Please design the leg for a white dining table. It comes off for shipping, and one design should fit all four corners (40,000 a year).

Datum: the middle of the foot, at its underside. Two rails, at right angles, present square ends 58 mm inboard of the datum in each direction, from 620 to 712 mm up. They are 18 mm thick, and their outer faces lie 23 mm inboard of the datum. The leg must seat on both. Between them, on the diagonal, a steel bracket stands upright 73.1 mm from the datum. It has 9 mm holes at heights 645 and 687 mm for M8 studs fixed in the leg, which draw the leg onto the rails. Keep 1.5 mm free between leg and bracket. The studs go 36 mm into the leg.

The table's edges lie 32 mm outboard of the datum, and the leg must stay inside them. A 40 mm felt glide goes under the foot. One leg may carry 1,000 N.

The foot stands well outside the rails, so an upright round leg inside the table's edge could not reach them. Leaning it 3 degrees in both directions brings its axis 37 mm inward at the top. A 55 mm section then overlaps both rail ends.

Two upright flats at 58 mm seat on the rails and fix the lean. A third, at 71.6 mm, faces the bracket and keeps the 1.5 mm gap. The flats are 94 mm high and run out at 12 degrees. Everything is symmetric about the diagonal, so one leg fits every corner.

Beech holds the stud threads well. The 6 mm pilots are 38 mm deep and leave about 10 mm of wood behind. Below the joint, 1,000 N × 46 mm of offset gives about 3 MPa.

The leg is sawn from 55 mm dowel and its foot edge eased to 7 mm on the lathe. Foot and head are then sawn level, 4.2 degrees off square. Flats and pilots are routed in one clamping, then it is painted.

The model, in CadQuery:

```python
"""Leg. Stands on its foot and leans toward -x and -y; two upright flats seat the aprons' ends, and the third faces the bracket."""

import math
import cadquery as cq

HEIGHT = 750
BOARD = 18
GLIDE_PAD = (150, 10, 2)
GLIDE_T = 2
HALF_Z = GLIDE_T + HEIGHT - BOARD  # underside of the table top, above the floor
APRON_H, APRON_INSET, APRON_END = 92, 55, 90  # outer face and ends, in from the edge of the top
APRON_Z = HALF_Z - BOARD - GLIDE_PAD[2] - APRON_H
LEG_D, LEG_EASE, LEG_TRIM = 55, 7, 2  # the level foot lies the trim above the end of the eased edge
SPLAY, FOOT_INSET = 3, 32  # lean, and middle of the foot in from the edge; both are the same across the table
LEAN = math.tan(math.radians(SPLAY))
LEG_H, LEG_FLAT = APRON_Z + APRON_H - GLIDE_T, APRON_END - FOOT_INSET
FLAT_H, RUN_OUT = APRON_H + 2, 12  # the flats on the leg's head, and the degrees at which they run out below the apron
CORNER_T = 3
CORNER_KNEE = 22
CORNER_FACE = (CORNER_KNEE + CORNER_T / 2) / math.sqrt(2) + CORNER_T / 2  # the nuts' seat, along the diagonal
CORNER_DRAW = 1.5  # between bracket and leg, so that the nuts (3 N m) draw the leg onto the aprons
LEG_SEAT = (APRON_INSET + BOARD - FOOT_INSET) * math.sqrt(2) + CORNER_FACE - CORNER_T - CORNER_DRAW
LEG_FLATS = [(180, LEG_FLAT), (270, LEG_FLAT), (225, LEG_SEAT)]  # direction, and distance from the middle of the foot
CORNER_ROWS = [-21, 21]
STUD_PILOT = 6
STUD_DEPTH = 38
STUD_Z = [LEG_H - APRON_H / 2 + row for row in CORNER_ROWS]
STUDS = cq.Workplane(cq.Plane((0, 0, 0), (1, -1, 0), (-1, -1, 0))).workplane(offset=LEG_SEAT)

leg = (
    cq.Workplane(cq.Plane((0, 0, 0), (1, 0, LEAN), (-LEAN, -LEAN, 1)))
    .workplane(offset=-LEG_TRIM)
    .circle(LEG_D / 2)
    .extrude(LEG_H + LEG_D)
    .faces("<Z")
    .edges()
    .fillet(LEG_EASE)
    .intersect(cq.Workplane("XY").box(4 * LEG_D, 4 * LEG_D, LEG_H, centered=(True, True, False)))
)
for angle, distance in LEG_FLATS:
    flat = (
        cq.Workplane("XZ", origin=(distance, 0, LEG_H - FLAT_H))
        .polyline([(0, 0), (LEG_D, -LEG_D / math.tan(math.radians(RUN_OUT))), (LEG_D, FLAT_H), (0, FLAT_H)])
        .close()
        .extrude(2 * LEG_D, both=True)
        .rotate((0, 0, 0), (0, 0, 1), angle)
    )
    leg = leg.cut(flat)
leg = leg.copyWorkplane(STUDS).pushPoints([(0, z) for z in STUD_Z]).hole(STUD_PILOT, STUD_DEPTH)

result = leg
```
